- Worktop over a winding machine's steel bed, with an apron where wound stators (0.4 kg) are set down.
- x from the middle, y rearward from the cabinet's front, heights from the bed's top.
- Bed: x ±622, y 3 to 797, 30 thick. The frame's top is at −45; wire ends must stay out of the gap between, which sponge rubber strips close all round.
- Four arms, level with the bed, support the apron to y −157.
- Machinery stands on the bare bed within x ±508, y 24 to 696. A fascia hangs 1 mm above the cover, outer faces at x ±511.5 and y 20.5.
- Guard screws M6: (±605, 120), (±605, 680), (±175, 780), (±520, 780), (±557, 20).
- Cable bushes 40, collars 46: (±540, 85), (540, 310).
- Keyed 22 mm buttons: (−398, −62), (−440, −72).
- M4 tray pins: x ±400 and ±476, y −130 and −74, except (−400, −74).
- 30 a year.

One sheet has to cover the bed, form the apron and help the sponge strips to keep wire ends out of the gap beneath. I use 1.5 mm stainless 304, laser-cut and folded, since stators and wire ends would scratch paint. It measures 1250 x 965 and reaches 165 in front of the cabinet.

All four edges fold down by 45. At the sides and rear this skirt hides the bed's edge and most of the 15 mm gap, and stops 1.5 above the frame. The strips stop wire ends that pass under it, and close the gap below the apron, which no skirt covers. At the front it stiffens the apron beyond its arms. The corners are notched by 3 mm, so the folds don't collide.

The window runs from x −509 to 509 and from y 23 to 720. It clears the machinery by 1 mm at front and sides, so that everything precise bolts to the bed, not to sheet. The fascia overlaps its front edge, and its side edges as far back as the station beam reaches, by 2.5.

A notch in each button hole keeps the button from turning.

CAD program (FreeCAD, mm):

```python
"""Table cover; z = 0 is its top face, 1.5 above the bed's top."""

import FreeCAD as App
import Part
from FreeCAD import Vector

UP = Vector(0, 0, 1)
RIGHT = Vector(1, 0, 0)
BACK = Vector(0, 1, 0)


def pair(half, middle=0):
    return (middle - half, middle + half)


def grid(xs, ys, zs):
    many = lambda v: v if isinstance(v, (tuple, list)) else [v]
    return [(x, y, z) for x in many(xs) for y in many(ys) for z in many(zs)]


CLEARANCE = {3: 3.4, 4: 4.5, 5: 5.5, 6: 6.6, 8: 9, 10: 11, 12: 13.5}
WIDTH, DEPTH = 1250, 800
SHEET = 1.5
DEVICE_HOLE = 22.5
DEVICE_NOTCH = (3.3, 24.3)
APRON, SKIRT = 165, 45
DECK_WINDOW = (pair(509), (23, 720))
TABLE_STOP_AT, TABLE_START_AT = (-398, -62), (-440, -72)
TRAY_PINS = [p for p in grid((-476, -400, 400, 476), (-130, -74), 0) if p[:2] != (-400, -74)]
AIR_BAR_Y = 310
BUSH_D = 40
BUSHES_AT = [(-540, 85, 0), (540, 85, 0), (540, AIR_BAR_Y, 0)]
PROFILE = 40
HALF = PROFILE / 2
POST_X = WIDTH / 2 - HALF
POST_YS = (HALF, DEPTH - HALF)
SPAN_X = WIDTH - 2 * PROFILE
SIDE_SILL_SCREWS = pair(280)
REAR_SILL_SCREWS = (-520, -175, 175, 520)
GUSSET_HOLE = 28


def edges_along(shape, way):
    return [e for e in shape.Edges if abs(e.tangentAt(e.FirstParameter).dot(way)) > 0.9]


def block(xs, ys, zs, radius=0):
    """A box, with its upright edges rounded where radius is given."""
    box = Part.makeBox(xs[1] - xs[0], ys[1] - ys[0], zs[1] - zs[0], Vector(xs[0], ys[0], zs[0]))
    return box.makeFillet(radius, edges_along(box, UP)) if radius else box


def drill(diameter, points, depth):
    """Cutters for round holes, downward from the points."""
    return [Part.makeCylinder(diameter / 2, depth, Vector(x, y, z - depth)) for x, y, z in points]


def clear(size, points, depth):
    """Clearance holes for a screw size."""
    return drill(CLEARANCE[size], points, depth)


def device_holes(points, depth):
    """22 holes, cut downward, with the notch at +y that keeps a device from turning."""
    notches = [
        block(pair(DEVICE_NOTCH[0] / 2, x), (y, y + DEVICE_NOTCH[1] - DEVICE_HOLE / 2), (z - depth, z), 0.3)
        for x, y, z in points
    ]
    return drill(DEVICE_HOLE, points, depth) + notches


def hood(xs, ys, zs, way, radius):
    """A box whose two top edges along way are rounded."""
    box = block(xs, ys, zs)
    return box.makeFillet(radius, [e for e in edges_along(box, way) if e.CenterOfMass.z > zs[1] - 0.01])


def tray(xs, ys, fold, thickness):
    """Sheet with its outer face on z = 0 and four edges folded down."""
    relief = 2 * thickness
    outer, inner = (-fold, 0), (-fold, -thickness)
    short_xs, short_ys = (xs[0] + relief, xs[1] - relief), (ys[0] + relief, ys[1] - relief)
    inner_xs, inner_ys = (xs[0] + thickness, xs[1] - thickness), (ys[0] + thickness, ys[1] - thickness)
    # square bends of one thickness inside radius
    sides = hood(xs, short_ys, outer, BACK, 2 * thickness).cut(hood(inner_xs, short_ys, inner, BACK, thickness))
    ends = hood(short_xs, ys, outer, RIGHT, 2 * thickness).cut(hood(short_xs, inner_ys, inner, RIGHT, thickness))
    return sides.fuse(ends).removeSplitter()


SILL_HOLES = grid(pair(POST_X), [DEPTH / 2 + y for y in SIDE_SILL_SCREWS], 0) + grid(REAR_SILL_SCREWS, POST_YS[1], 0)
GUSSET_HOLES = grid(pair(SPAN_X / 2 - GUSSET_HOLE), HALF, 0)

piece = tray(pair(WIDTH / 2), (-APRON, DEPTH), SKIRT, SHEET)
cutters = [block(*DECK_WINDOW, (-SHEET, 0), 1)]
cutters += clear(6, SILL_HOLES + GUSSET_HOLES, SHEET)
cutters += clear(4, TRAY_PINS, SHEET)
cutters += drill(BUSH_D + 1, BUSHES_AT, SHEET)
cutters += device_holes([(*TABLE_STOP_AT, 0), (*TABLE_START_AT, 0)], SHEET)

result = piece.cut(cutters).removeSplitter()
Part.show(result)
```
